Forms one side and half the deck of a bench robot's base. Datum: rear face of the posts (x, forwards), centre line (y, outwards), bench (z).

- A post stands at x 0 to 40, y 108 to 130; the cover meets it flush. It must go on and off with the post standing.
- Panel flanges carry the deck at z 110.8, with M4 nuts at y 82, x 6.5 and 280.5. The panels' outer faces are at x −1.5 and 288.5.
- Soft pads support the deck at y 56, x 105 and 190.
- The floor pan's underside is at z 8, its edge at y 128.5; M3 nuts at y 115.5, x 59 and 276.
- A 15 mm foot stands under the pan at x 254, y 116.
- A moving carriage leg reaches out to y 21.
- Hands rest on the deck; glue is wiped off.
- 400 a year.

Deck and side wall are one piece, so no seam lets glue in at the edge. Laser-cut 1.2 mm DC01 is bent twice and powder coated. The upper bend has an 8 mm outside radius, comfortable under a wrist; the lower one turns a 19 mm tab under the pan.

The deck's inner edge is at y 22, 1 mm from the leg. Behind the wall's rear edge at x 40.3, a tongue of deck runs on between post and slot to the rear panel. To free this tongue, the cover first slides about 45 mm forward, then off sideways.

The foot would block that slide. The lower tab is therefore cut back to y 124.5 from x 188 to 263.5, which leaves full tabs only at the two M3 screws. From x 65 to 188 the lower edge has a relief up to z 13.

Two M4 screws through the deck and the soft pads keep the thin sheet from drumming.

The model, in CadQuery:

```python
"""Near base cover. It is drawn with y outwards and mirrored last, so the finished part lies at -y."""

import cadquery as cq

COVER_T = 1.2
PANEL_T = 1.5
SEAM = 0.3
CLEAR = {3: 3.4, 4: 4.5, 5: 5.5}
HALF_W, DEPTH, DECK = 130, 289, 112
SHOULDER_R = 8
PAN_Z = 8
SKIRT_Z = PAN_Z - COVER_T
RELIEF_X, RELIEF_Z = (65, 188), 13
SKIRT_NOTCH_Z = (22, 100)
SKIRT_TAB, SKIRT_SCREW_X, SKIRT_SCREW_Y = 19, (59, 276), 115.5
STRIP_HALF, DECK_SLOT = 17.5, 4.5
DECK_SCREW_X, DECK_SCREW_Y = (6.5, 280.5), 82
PANEL_TOP = DECK - COVER_T
FOOT_D, FRONT_FOOT = 15, (254, 116)  # the rear feet stand under the posts
POST_D = 40
POST_W = 22
POST_IN = HALF_W - POST_W


def block(x0, x1, y0, y1, z0, z1):
    return cq.Workplane("XY").box(x1 - x0, y1 - y0, z1 - z0, centered=False).translate((x0, y0, z0))


start, inner = POST_D + SEAM, STRIP_HALF + DECK_SLOT
skin = HALF_W - COVER_T  # inner face of the skirt
bend_r = 2 * COVER_T  # outside radius of the lower bend

# The section of the bent sheet: outside from the tab to the deck, then back along the inside
cover = (
    cq.Workplane("YZ", origin=(start, 0, 0))
    .moveTo(HALF_W - SKIRT_TAB, SKIRT_Z)
    .lineTo(HALF_W - bend_r, SKIRT_Z)
    .tangentArcPoint((HALF_W, SKIRT_Z + bend_r), relative=False)
    .lineTo(HALF_W, DECK - SHOULDER_R)
    .tangentArcPoint((HALF_W - SHOULDER_R, DECK), relative=False)
    .lineTo(inner, DECK)
    .lineTo(inner, PANEL_TOP)
    .lineTo(HALF_W - SHOULDER_R, PANEL_TOP)
    .tangentArcPoint((skin, DECK - SHOULDER_R), relative=False)
    .lineTo(skin, SKIRT_Z + bend_r)
    .tangentArcPoint((HALF_W - bend_r, PAN_Z), relative=False)
    .lineTo(HALF_W - SKIRT_TAB, PAN_Z)
    .close()
    .extrude(DEPTH - start)
)
cover = cover.union(block(-PANEL_T, start, inner, POST_IN - SEAM, PANEL_TOP, DECK))
cover = cover.cut(block(*RELIEF_X, inner, HALF_W, SKIRT_Z, RELIEF_Z))
cover = cover.cut(
    block(RELIEF_X[1], FRONT_FOOT[0] + FOOT_D / 2 + 2, inner, FRONT_FOOT[1] + FOOT_D / 2 + 1, SKIRT_Z, PAN_Z)
)  # the cover slides past the foot

skirt_notches = (
    cq.Workplane("XZ", origin=(0, HALF_W, 0))
    .pushPoints([(start, z) for z in SKIRT_NOTCH_Z])
    .circle(3 / 2)
    .extrude(COVER_T)
)
deck_holes = (
    cq.Workplane("XY", origin=(0, 0, PANEL_TOP))
    .pushPoints([(x, DECK_SCREW_Y) for x in DECK_SCREW_X])
    .circle(CLEAR[4] / 2)
    .extrude(COVER_T)
)
skirt_holes = (
    cq.Workplane("XY", origin=(0, 0, SKIRT_Z))
    .pushPoints([(x, SKIRT_SCREW_Y) for x in SKIRT_SCREW_X])
    .circle(CLEAR[3] / 2)
    .extrude(COVER_T)
)
cover = cover.cut(skirt_notches).cut(deck_holes).cut(skirt_holes)

result = cover.mirror("XZ")
```
